- Plain bearing for one roller pair of a mecanum wheel. Four hundred a year.
- It sits in an 8 H7 hole through an aluminium lug only 3 mm thick; all distances are from the lug's middle.
- A hardened pin with a 4.96 mm journal, 16 mm long, turns in it.
- The half rollers start 2 mm out on each side. Their recesses are 9.2 mm wide at the mouth, 8.8 mm at the floor and end 5.3 mm out.
- The roller carries up to 115 N, as far as 22.5 mm from the middle and on alternate sides, so the bush is rocked at every turn. It must not work loose or shift.
- Slow rolling, wet soot; grease can be renewed when rollers are changed.

Rocking is the problem: 115 x 22.5 = 2590 N mm on a seat only 3 mm long. The fit must be much tighter than usual for a bush this size, so it is turned from solid phosphor bronze. A porous, oil-filled bush would yield under such a fit. Grease does the lubricating.

The seat is 8.04 mm, js6. In an 8 H7 hole this gives 0.021 to 0.045 mm of interference, and retaining compound adds to the grip. The holding moment is still to be tested.

A collar, 8.6 mm across and 0.4 mm thick, stops on the lug and sets the depth without a gauge. It ends just short of the half roller. Elsewhere the outside is 7.9 mm, so the leading end passes the hole freely.

The bush is 10 mm long, to steady the pin over more than the lug's thickness, and ends 0.3 mm short of the recess floors. Bore and seat are cut in one chucking, with a chamfer where the pin enters.

CAD program (OpenSCAD, mm):

```openscad
// Roller bush. Solid bronze, which bears a tight fit in the thin lug; the bore is greased.

$fn = 96;

LEAD = 0.4;  // lead-in chamfers
ROLLER_PIN = [5, 50];
ROLLER_BUSH = [8, 10];
BUSH_GRIP = 0.04;  // added to a roller bush in its lug; it is pressed in wet with retaining compound
BUSH_COLLAR = [8.6, 0.4];  // its collar stops on the lug
BUSH_NOSE = 7.9;  // its ends pass the hole freely
LUG_T = 3;

bore = ROLLER_PIN[0] / 2;
end = ROLLER_BUSH[1] / 2;

// (r, z) from the end that goes in first, z from the middle of the lug.
module roller_bush_profile() {
    nose = BUSH_NOSE / 2;
    seat = (ROLLER_BUSH[0] + BUSH_GRIP) / 2;
    collar = BUSH_COLLAR[0] / 2;
    face = LUG_T / 2;
    back = face + BUSH_COLLAR[1];

    polygon([
        [bore, LEAD - end],
        [bore + LEAD, -end],
        [nose, -end],
        [nose, -face - LEAD],
        [seat, -face],
        [seat, face],
        [collar, face],
        [collar, back],
        [nose, back],
        [nose, end],
        [bore, end]
    ]);
}

rotate_extrude()
    roller_bush_profile();
```
